The lower end of a tall fan housing is open and has to be closed against air. Seen from above, with the housing's centre and the door's face as datum, the inside is 576 mm wide, runs straight forward to 60 mm, then slants in to 486 mm wide at 123.5 mm. Its bends have a 4 mm inside radius. The side toward the door stays open and ends 4 mm short of it; a foam seal on the door fills this gap and bears on the housing's rim and on the rear edge of the piece.

The same piece anchors a stay that stops the housing's swing. The stay's pivot is a 30 mm round boss on the inside, 147 mm right of centre and 55 mm forward, held by an M6 screw from below. The stay pulls sideways with up to 230 N, 23 mm above the piece. Indoor use, 500 a year.

Closing the end needs only thin sheet; the stay decides the thickness. It pulls with 230 N × 23 mm = 5.3 N·m on the boss. Shared by a strip 30 mm wide on each side, that is about 59 MPa in 3 mm steel. In 1.5 mm it would be four times as much, enough to yield DC01.

So it is one flat plate of 3 mm DC01, laser cut with no bends. It fits inside the housing's outline, flush with the end, where a weld joins it along sides, bevels and front and also stiffens the thin shell. The four front corners are rounded to 4 mm to lie in the housing's bends. The rear edge stops with the housing, 4 mm from the door.

A single 6.6 mm hole takes the boss's screw and leaves a little play to set the stay. It is powder coated together with the housing.

The model, in OpenSCAD:

```openscad
// Bottom cap. The origin is on the door's face, 32 mm right of the housing's centre; y is negative forward, z runs up from the underside.

$fn = 96;

SHEET = 1.5;
PLATE = 3;
PANEL_R = 4;  // inside radius of the housing's bends
M6_CLEAR = 6.6;
M3_CLINCH = 4.2;
CENTRE_X = -32;  // the housing's centre, from the origin
MODULE_W = 579;
MODULE_D = 125;
SIDE_D = 60;
BEVEL = 55;
MODULE_GAP = 4;
BEVEL_RUN = (MODULE_D - SIDE_D) / tan(BEVEL);
BRACKET_PIN = 22;
MODULE_STAY = [[-215, -BRACKET_PIN], [115, -55]];  // pins on the door and on the cap
INLET_X = 190;
INLET_Y = -45;
INLET_CUT = [60, 28];
INLET_SCREW = 36;
ALARM_AT = [190, -90];
ALARM_D = 12;

inlet = false;
eps = 1;

// Corners of the fan housing in plan, inset from its outside, with its rear edge at y = back.
function module_outline(inset, back) =
    let (
        side = MODULE_W / 2 - inset,
        face = MODULE_W / 2 - BEVEL_RUN - inset * tan(BEVEL / 2),
        half = [
            [side, back],
            [side, inset * tan(45 - BEVEL / 2) - SIDE_D],
            [face, inset - MODULE_D]
        ]
    )
    concat(
        [for (p = half) [CENTRE_X - p[0], p[1]]],
        [for (i = [2:-1:0]) [CENTRE_X + half[i][0], half[i][1]]]
    );

// The front corners are rounded; the rear ones are cut square at the gap.
module cap_outline() {
    difference() {
        offset(r = PANEL_R) offset(delta = -PANEL_R)
            polygon(module_outline(SHEET, PANEL_R));
        translate([CENTRE_X - MODULE_W / 2, -MODULE_GAP])
            square([MODULE_W, MODULE_GAP + PANEL_R + eps]);
    }
}

module inlet_cuts() {
    translate([INLET_X, INLET_Y])
        square([INLET_CUT[0] + 0.5, INLET_CUT[1] + 0.5], center = true);
    for (x = [-INLET_SCREW, INLET_SCREW])
        translate([INLET_X + x, INLET_Y])
            circle(d = M3_CLINCH);
    translate(ALARM_AT)
        circle(r = ALARM_D / 2 + 0.25);
}

module cap() {
    linear_extrude(PLATE)
        difference() {
            cap_outline();
            translate(MODULE_STAY[1])
                circle(d = M6_CLEAR);
            if (inlet)
                inlet_cuts();
        }
}

cap();
```
